- Job: carry an ultrasonic distance sensor at the front of a small robot car, looking straight ahead.
- Base: a flat plate with two holes for M3 screws, 34 mm apart. Lock nuts on top are 5.5 mm across flats.
- Sensor: 9 g, with two round cans 16 mm in diameter, 12 mm long and 26 mm apart on a board 45 x 20 mm. Between the cans, near the board's lower edge, a crystal stands 3.5 mm forward of the board.
- Position: can centres 23.25 mm above the plate; the board's front 3.5 mm ahead of the screw line, so that the cans end 15.5 mm ahead of it, just behind the car's bumper.
- Pupils push the sensor in by hand and can take it out again. It must not work loose as the car drives.
- Indoors; 2,000 a year.

One strip with a single bend gives both the foot and the upright, so it is laser-cut from 3 mm acrylic and bent hot to 3 mm inside radius.

The crystal serves as the stop. The upright's front is 10 mm ahead of the screws and its back 7 mm, so when the crystal touches it the board is in place and the cans stand 5.5 mm out in front. The nuts need flat ground: the bend ends 4 mm from the screw line, and a nut's corner reaches 3.2 mm.

The cans are held without screws. Each hole is 16.2 mm, with two flats 15.8 mm apart that squeeze the can by 0.2 mm. Solid acrylic would hardly give, so a 2 mm slit joins the holes and the top edge dips between them. That leaves a bridge 4.3 mm high, which can spring. I estimate about 12 N of grip on each can, still to be tested.

The model, in build123d:

```python
"""Sensor bracket."""

from math import sqrt
from build123d import *

CUT = Mode.SUBTRACT
TYRE_D = 66
CASE_W = 22.5
AXLE_Z = TYRE_D / 2
PLATE_TOP = AXLE_Z - CASE_W / 2
M3_CUT_HOLE = 3.4
SENSOR_Y, SENSOR_Z = -108, 45  # front of its board, height of its cans, from the floor under the car's axle, with -y ahead; the cans end just behind the bumper
CAN_D = 16
CAN_PITCH = 26
CRYSTAL_H = 3.5
BRACKET_T, BRACKET_W, BRACKET_FOOT, BRACKET_DIP_R, BRACKET_HOLE = 3, 48, 15, 5, 16.2
BRACKET_SLIT, CAN_GRIP = 2, 0.2  # a slit from hole to hole lets the upper rim spring, so that two flats in each hole grip the can with 12 N
BRACKET_BEND = 3  # inside radius
BRACKET_Y = SENSOR_Y - CRYSTAL_H - BRACKET_T
BRACKET_SCREW_X, BRACKET_SCREW_Y = 17, BRACKET_Y + 10


def rounded_polygon(corners):
    """A face through corners (x, y) or (x, y, radius)."""
    with BuildSketch(mode=Mode.PRIVATE) as face:
        Polygon(*[c[:2] for c in corners], align=None)
        for x, y, *radius in corners:
            if radius:
                fillet(face.vertices().sort_by_distance((x, y, 0))[0], radius[0])
    return face.sketch


def flatted(diameter, flats):
    with BuildSketch(mode=Mode.PRIVATE) as section:
        Circle(diameter / 2)
        Rectangle(diameter + 1, flats, mode=Mode.INTERSECT)
    return section.sketch


def bracket_upright():
    """Across and up from the underside of the foot, above the bend."""
    start, eyes = BRACKET_BEND + BRACKET_T, SENSOR_Z - PLATE_TOP
    rim = (BRACKET_W - CAN_PITCH) / 2
    dip = eyes + sqrt((rim + BRACKET_DIP_R) ** 2 - (CAN_PITCH / 2) ** 2)
    with BuildSketch(mode=Mode.PRIVATE) as upright:
        Polygon((-BRACKET_W / 2, start), (BRACKET_W / 2, start), (BRACKET_W / 2, eyes), (CAN_PITCH / 2, eyes), (0, dip),
                (-CAN_PITCH / 2, eyes), (-BRACKET_W / 2, eyes), align=None)
        with Locations((0, dip)):
            Circle(BRACKET_DIP_R, mode=CUT)
        with Locations((0, eyes)), GridLocations(CAN_PITCH, 0, 2, 1):
            Circle(rim)
            add(flatted(BRACKET_HOLE, CAN_D - CAN_GRIP), mode=CUT)
        with Locations((0, eyes)):
            Rectangle(CAN_PITCH, BRACKET_SLIT, align=(Align.CENTER, Align.MAX), mode=CUT)
    return upright.sketch


def bracket_foot():
    """Across and back from the upright's front, behind the bend."""
    start, half = BRACKET_BEND + BRACKET_T, BRACKET_W / 2
    with BuildSketch(mode=Mode.PRIVATE) as foot:
        add(rounded_polygon([(-half, start), (half, start), (half, BRACKET_FOOT, 1.5), (-half, BRACKET_FOOT, 1.5)]))
        with Locations((0, BRACKET_SCREW_Y - BRACKET_Y)), GridLocations(2 * BRACKET_SCREW_X, 0, 2, 1):
            Circle(M3_CUT_HOLE / 2, mode=CUT)
    return foot.sketch


outer = BRACKET_BEND + BRACKET_T
with BuildPart() as bracket:
    extrude(bracket_foot(), amount=BRACKET_T, dir=(0, 0, 1))
    extrude(Plane.XZ * bracket_upright(), amount=BRACKET_T, dir=(0, 1, 0))
    with BuildSketch(Plane.YZ):
        with Locations((outer, outer)):
            Circle(outer)
            Circle(BRACKET_BEND, mode=CUT)
        Rectangle(outer, outer, align=Align.MIN, mode=Mode.INTERSECT)
    extrude(amount=BRACKET_W / 2, both=True)

result = bracket.part
```
